To set a robot joint to zero, the fitter turns it until a fixed point stands at a notch on the moving link. Design that point. The notch is a V, 3 mm wide and 2 deep, in the end of a flat mark, about 120 mm from the joint's axis. Measure from the mark's face: the lug that carries your part ends 13.5 mm away, and has two M3 threads, 6 deep, at 22.5 and 36.5 mm, in line with the notch. The lug's top is level with the end of the mark, within 1 mm. The link sweeps past, so nothing may touch the mark. There is no load beyond a knock from a sleeve or rag. Oil and welding dust settle on it, and it has to stay legible for years. Each robot has two, so 600 a year.

A flat strip with a point does this, laser cut from 1.5 mm stainless 304 and tumbled. It needs no paint, which would blunt the tip, and it won't rust over the years.

The tip stops 1 mm short of the mark's face: close enough to read without much parallax, and clear when the link swings by. A reading error of 0.2 mm at 120 mm radius is 0.1°. The point is a right angle, so it stays stiff right up to the tip, which overhangs the lug by 12.5 mm.

The strip is 14 mm wide and 42.5 long. Two 3.4 mm holes, 14 apart, take the M3 screws. With two screws it can't swivel when it is knocked. The outline is symmetrical, so either face can lie on the lug and one piece serves both joints.

The model, in OpenSCAD:

```openscad
// Zero pointer. The mark's face is at x = -55.5, the lug ends at x = -42, and its top is at z = 0.

$fn = 96;

eps = 0.01;

CLEARANCE = 3.4;  // M3

POINTER_TIP = [[-54.5, 0], [-47.5, -7], [-47.5, 7]];
POINTER_END = -12;
POINTER_WIDTH = 14;
POINTER_RADIUS = 2;
POINTER_SCREWS = [-33, -19];
MARK_T = 1.5;

module outline() {
    hull() {
        polygon(POINTER_TIP);
        for (side = [-1, 1])
            translate([POINTER_END - POINTER_RADIUS, side * (POINTER_WIDTH / 2 - POINTER_RADIUS)])
                circle(r = POINTER_RADIUS);
    }
}

module pointer() {
    difference() {
        linear_extrude(height = MARK_T)
            outline();
        for (x = POINTER_SCREWS)
            translate([x, 0, -eps])
                cylinder(d = CLEARANCE, h = MARK_T + 2 * eps);
    }
}

pointer();
```
